Each finger of a robot's gripper hangs on a link that keeps its tip parallel as it closes. The link joins two pivots 57.4 mm apart; measure x from the one on the palm toward the tip, and z from the finger's middle plane. The palm is 28.6 mm thick and, wherever the link swings, reaches up to 22 mm from its pivot; pins of 4 mm stand out of it on both sides, to z = ±19.9. At the tip's pivot the link holds a 4 mm pin, on which a carrier 12 mm thick turns. Beside the carrier sits a torsion spring that reaches z = 11.1. Its straight leg, of 0.7 mm wire, points 17 mm back toward the palm, 3.6 mm beside the line of pivots, on the side of the other finger, at z = 10.7, and must be anchored. The link is pulled with up to 880 N and must last two million grips without oil. 6,000 a year.

Both neighbours sit in the middle, so the link becomes a bar with a fork at each end, 39 mm wide and 10 high, milled from 6061-T6.

The palm's fork is 29 wide and goes in to x = 29, which clears the palm by 7 mm. The tip's fork is 23 wide, for the carrier and the spring beside it. A solid web 15 long joins the cheeks and keeps them from racking.

Bare aluminium would wear on the palm's pins, so those holes are reamed to 5.5 for polymer sleeves 4 long. They bear 880 / (2 × 4 × 4) = 28 MPa, against the 80 they allow. The walls left round them, 2.25 mm, take a mean of 20 MPa. The tip's pin doesn't turn in the link, so its holes are 3.98 for a press fit.

A hole of 1 mm, 4.5 deep in the web's face, takes the spring's leg.

The part in CadQuery (millimetres):

```python
"""Inner link."""

import math
import cadquery as cq

TIGHT = 0.02

PALM_HALF = 14.3
CRANK_L = 31.5
COUPLER_L = 48
INNER_L = math.hypot(CRANK_L, COUPLER_L)
PIVOT = 4
EYE = 5
INNER_W = 39
INNER_FORK = 23
PIVOT_BUSH = 5.5
INNER_WEB = (29, 44)

INNER_FORKS = ((INNER_WEB[0], -1, 2 * PALM_HALF + 0.4), (INNER_WEB[1], 1, INNER_FORK))

SPRING_R = 3.6
SPRING_TOP = INNER_FORK / 2 - 0.8


def spring_hole(d=1, depth=4.5, tip=140):
    """A blind drilled hole that runs into the web along -x."""
    r = d / 2
    point = depth + r / math.tan(math.radians(tip / 2))
    return (
        cq.Workplane("XY", origin=(INNER_WEB[1], SPRING_R, SPRING_TOP))
        .polyline([(0, 0), (0, r), (-depth, r), (-point, 0)])
        .close()
        .revolve(360, (0, 0, 0), (1, 0, 0))
    )


link = (
    cq.Workplane("XY")
    .center(INNER_L / 2, 0)
    .slot2D(INNER_L + 2 * EYE, 2 * EYE)
    .extrude(INNER_W / 2, both=True)
)
for floor, opens, slot in INNER_FORKS:
    link = link.cut(cq.Workplane("XY").box(50, 30, slot).translate((floor + opens * 25, 0, 0)))

link = (
    link.copyWorkplane(cq.Workplane("XY", origin=(0, 0, INNER_W / 2)))
    .pushPoints([(0, 0)])
    .hole(PIVOT_BUSH)
    .copyWorkplane(cq.Workplane("XY", origin=(0, 0, INNER_W / 2)))
    .pushPoints([(INNER_L, 0)])
    .hole(PIVOT - TIGHT)
    .cut(spring_hole())
)

result = link
```
